A desk's open shelf hangs between two 13 mm steel tubes, and 17 of these parts bridge them side by side, forming the deck and an upright lip. Take the plain tube's axis as the datum: the lip tube's axis is 240 mm across and 34 mm higher. The part starts on the plain tube's side, level with its axis, and ends under the lip tube. Lengthwise wires, 3 mm thick, are welded on top of it at 9.5, 59.5, 109.5, 159.5 and 209.5 mm across, and one inside the lip at 24.5 mm up. A 10 kg stack may rest on only four parts, 25 N spread along each. It is used indoors; 510,000 are needed a year.

One bent wire makes both deck and lip, with no joint at the corner where things slide against it. It is 3 mm S355 steel wire, cut and bent by machine and resistance welded at every crossing.

The deck run is 233.5 mm. With 25 N spread along it the moment is 25 x 233.5 / 8 = 730 N mm, which gives 275 MPa in a 3 mm wire against a yield of 355. A 2.5 mm wire would reach 476 MPa and stay bent.

The wire then turns up 90 degrees and rises 27.5 mm, to butt on the underside of the lip tube. The bend's centreline radius is 18 mm. It begins 11 mm beyond the last deck wire and ends 5 mm below the lip wire, so every crossing lies on a straight length, where the wires touch properly for welding. The finished shelf is powder coated.

The part in FreeCAD (millimetres):

```python
"""Cross wire.

The origin is the wire's start on the plain tube's side, 6.5 mm across from that tube's axis; x runs across and z up.
"""

import math

import FreeCAD as App
import Part
from FreeCAD import Vector

OVERHANG = 2.5
SIDE_W = 265
TUBE = 20
TOWER_W = SIDE_W - 2 * OVERHANG
LEVEL_PITCH = 68
LIP = LEVEL_PITCH / 2
SHELF_D, SHELF_SPAN = 13, TOWER_W - TUBE
WIRE = 3
WIRE_R = 18
CROSS_RUN, CROSS_RISE = SHELF_SPAN - SHELF_D / 2, LIP - SHELF_D / 2

start = Vector(0, 0, 0)
bend_start = Vector(CROSS_RUN - WIRE_R, 0, 0)
bend_end = Vector(CROSS_RUN, 0, WIRE_R)
end = Vector(CROSS_RUN, 0, CROSS_RISE)
d = WIRE_R * math.sqrt(0.5)
bend_mid = Vector(CROSS_RUN - WIRE_R + d, 0, WIRE_R - d)

path = Part.Wire([
    Part.LineSegment(start, bend_start).toShape(),
    Part.Arc(bend_start, bend_mid, bend_end).toShape(),
    Part.LineSegment(bend_end, end).toShape(),
])

profile = Part.Wire([Part.makeCircle(WIRE / 2, start, Vector(1, 0, 0))])
result = path.makePipeShell([profile], True, False)
Part.show(result)
```
